Background: a delivery robot's tall tower stands between two legs of its chassis frame. Each leg also ties the frame's deck rail to the floor plate. Heights are in millimetres above the floor plate.

Requirements for one leg:
- Below, a mild-steel foot pad, 25 square, with its top at 8. Above, the underside of a mild-steel rail 25 wide, at 218.
- The tower's upright bears on the leg's inner side through shims. It has M8 threads at 128 and 206, and takes 6 mm dowels at 146 and 188. Screws and dowels go in from the outer side; the screws' heads are 13 across.
- Tower and chassis are each welded, so they vary. They are paired once, parted for coating, and must return to the same position.
- Load from a push on the tower: 60 N m fore and aft, and 600 N up or down.
- Indoors, behind covers. 400 legs a year.

The leg fills the 210 mm between pad and rail. Square tube in S235, 25 × 25 × 2, matches both in width and welds to them, and sawing is all the shaping it needs.

The tower's screws must not crush the tube. Each head therefore passes through a 15 mm hole in the outer wall and bears inside, on the inner wall, which has a 9 mm hole. Only that wall is clamped.

The dowels cross both walls in 6 mm holes. These are reamed through leg and upright together while the frames are paired, so the tower returns to its place after coating. For that, the dowel holes and the faces that meet the shims are masked from the paint. The bolt holes are drilled after welding, clear of its distortion.

Fore and aft, the holes lie in the middle of the side walls, where they cost little: 60 N m over about 1,200 mm³ is 50 MPa.

The part in CadQuery (millimetres):

```python
"""Front leg. z = 0 is its foot, 8 above the floor plate, and its inner side faces -x. The heights among the constants count from the ground, 32 below the plate's top."""

import cadquery as cq

PLATE_Z = 28
PLATE_T = 4
PLATE_TOP = PLATE_Z + PLATE_T
TUBE, TUBE_WALL, TUBE_R, PAD_T = 25, 2, 3, 8
RAIL_Z = 250
FRONT_LEG_Z = PLATE_TOP + PAD_T
BOLT_HEAD_HOLE = 15
DOWEL_D = 6
UPRIGHT_BOLT_ZS = (160, 238)
UPRIGHT_DOWEL_ZS = (178, 220)
CLEAR = {3: 3.4, 4: 4.5, 5: 5.5, 6: 6.6, 8: 9}


def tube(width, depth, wall, length):
    outer = cq.Workplane("XY").rect(width, depth).extrude(length).edges("|Z").fillet(TUBE_R)
    inner = (
        cq.Workplane("XY")
        .rect(width - 2 * wall, depth - 2 * wall)
        .extrude(length)
        .edges("|Z")
        .fillet(TUBE_R - wall)
    )
    return outer.cut(inner)


FRONT_LEG_L = RAIL_Z - FRONT_LEG_Z
FRONT_LEG_HOLES = [(0, z - FRONT_LEG_Z) for z in UPRIGHT_BOLT_ZS]
FRONT_LEG_DOWELS = [(0, z - FRONT_LEG_Z) for z in UPRIGHT_DOWEL_ZS]

inner_side = cq.Workplane("YZ", origin=(-TUBE / 2, 0, 0))
outer_side = cq.Workplane("YZ", origin=(TUBE / 2, 0, 0))

leg = (
    tube(TUBE, TUBE, TUBE_WALL, FRONT_LEG_L)
    .copyWorkplane(inner_side)
    .pushPoints(FRONT_LEG_HOLES)
    .circle(CLEAR[8] / 2)
    .cutBlind(TUBE_WALL)
    .copyWorkplane(outer_side)
    .pushPoints(FRONT_LEG_HOLES)
    .circle(BOLT_HEAD_HOLE / 2)
    .cutBlind(-TUBE_WALL)
    .copyWorkplane(outer_side)
    .pushPoints(FRONT_LEG_DOWELS)
    .circle(DOWEL_D / 2)
    .cutBlind(-TUBE)
)

result = leg
```
